This wheel turns the rubber track round at the low end of a small tracked rover. Measured from the wheel's axis and mid-plane, the track's smooth inner face runs at a radius of 47 mm, in a lane 30 mm wide between two rows of drive lugs 14 mm high. The wheel turns on two sealed 6902 bearings (15 x 28 x 7 mm), whose inner rings are held 14 mm apart by a spacer 19 mm across, centred on the mid-plane. It bears up to 1.25 kN radially, with the track moving at 1.2 m/s through mud, water and grit; 100 are needed a year.

The wheel must fill the lane without rubbing the lugs and hold two bearings in line. I turn it from acetal bar, which doesn't rust and needs no coating. It is 94 mm across to meet the track and 28 mm wide, which leaves 1 mm on each side; 2 mm chamfers guide the lugs past.

Each face has a seat 27.9 mm across and 7 mm deep, so the bearing goes in with 0.1 mm of press and lies flush. At half the load each, 625 N on 28 x 7 mm is 3.2 MPa. A shoulder behind the outer ring stops the bearing even if the press eases when warm. A relief 25 mm across and 1 mm deep keeps the plastic off the inner ring. The 19.5 mm bore keeps the loose spacer nearly in line while the second bearing is pressed in.

The part in FreeCAD (millimetres):

```python
"""Idler."""

import FreeCAD as App
import Part
from FreeCAD import Vector

LEAD_IN = 0.5
IDLER_Z = 65
RIB_H, CARCASS = 11, 7
BELT_T = RIB_H + CARCASS
WHEEL_W = 28
BEARING_D = 28
BEARING_W = 7
BEARING_SHOULDER = 25
SPACER_D = 19
WHEEL_SEAT = BEARING_D - 0.1
IDLER_D = 2 * (IDLER_Z - BELT_T)
WHEEL_CHAMFER = 2
WHEEL_BORE, WHEEL_RELIEF = SPACER_D + 0.5, 1  # the bore keeps the spacer between the bearings in line; the relief clears the inner rings


def round_edges(part, diameter):
    """The circular edges of that diameter."""
    return [e for e in part.Edges if isinstance(e.Curve, Part.Circle) and abs(2 * e.Curve.Radius - diameter) < 1e-3]


def end_edges(part, diameter):
    """Those of them that lie on the part's two end faces."""
    return [e for e in round_edges(part, diameter) if abs(abs(e.Curve.Center.z) - WHEEL_W / 2) < 1e-3]


def centred_cylinder(diameter, height, z=0):
    """A cylinder on the Z axis with its middle at height z."""
    return Part.makeCylinder(diameter / 2, height, Vector(0, 0, z - height / 2))


def running_wheel(diameter):
    """A plain wheel for the lane between the lugs, with a bearing seat in each face."""
    wheel = centred_cylinder(diameter, WHEEL_W)
    wheel = wheel.makeChamfer(WHEEL_CHAMFER, end_edges(wheel, diameter))
    wheel = wheel.cut(centred_cylinder(WHEEL_BORE, WHEEL_W + 2))
    for way in (-1, 1):
        z = way * (WHEEL_W - BEARING_W) / 2
        wheel = wheel.cut(centred_cylinder(WHEEL_SEAT, BEARING_W, z))
        wheel = wheel.cut(centred_cylinder(BEARING_SHOULDER, BEARING_W + 2 * WHEEL_RELIEF, z))
    return wheel.makeChamfer(LEAD_IN, end_edges(wheel, WHEEL_SEAT))


result = running_wheel(IDLER_D)
Part.show(result)
```
